We need the catch disc for a robot joint's parking brake. It rides on a 24 mm hub on the motor shaft, squeezed with 80 to 130 N between a friction washer below and a disc spring above, so that it can slip. Both are 29 mm across, and the spring bears at its rim.

Beside it a bronze pin moves parallel to the shaft, 20.2 mm from the axis. The pin's 10 mm collar, when dropped, spans from 0.1 mm below the washer's face to 1.6 mm above it. When lifted, its underside is 1.9 mm above that face, and a 5.4 mm shank stands beside the disc instead. The dropped collar must stop the disc within a third of a turn, either way, and pushes with up to 85 N. The lifted pin must touch nothing. It runs dry and enclosed. Quantity: 6,000 a year.

The pin fixes the radii. The dropped collar reaches in to 20.2 − 5 = 15.2 mm, so the round body stops at 14.7 mm, which still carries the spring's rim at 14.5. The claws must pass 15.2 to be caught but clear the lifted shank at 17.5. They end at 17 mm, which gives 1.8 mm of overlap and 0.5 mm of clearance.

Three claws give the third of a turn; more would leave the pin less gap to fall into. At 1.5 mm thick, the disc lies within the dropped collar's height and 0.4 mm under the lifted one. The 24.2 mm bore turns freely on the hub.

Bending is small: 85 N at 2.3 mm on a claw 4 mm wide gives 85 × 2.3 × 6 / (1.5 × 4²) = 49 MPa. Wear and knocks matter more, so the disc is laser-cut from hardened spring steel strip and blackened. Corners have 0.5 mm radii.

CAD program (CadQuery, mm):

```python
"""Claw disc."""

import cadquery as cq

CLAWS = 3
CLAW_HUB = 12
CLAW_ROOT = 14.7
CLAW_TIP = 17
CLAW_W = 4
CLAW_T = 1.5
CLUTCH_PLAY = 0.1

claws = (
    cq.Workplane("XY")
    .polarArray(CLAW_ROOT, 0, 360, CLAWS)
    .rect(6, CLAW_W)
    .extrude(CLAW_T)
    .intersect(cq.Workplane("XY").circle(CLAW_TIP).extrude(CLAW_T))
)

result = (
    cq.Workplane("XY")
    .circle(CLAW_ROOT)
    .extrude(CLAW_T)
    .union(claws)
    .edges("|Z")
    .filter(lambda e: abs(e.Center().y) > 0.1)
    .fillet(0.5)
    .cut(cq.Workplane("XY").circle(CLAW_HUB + CLUTCH_PLAY).extrude(CLAW_T))
)
```
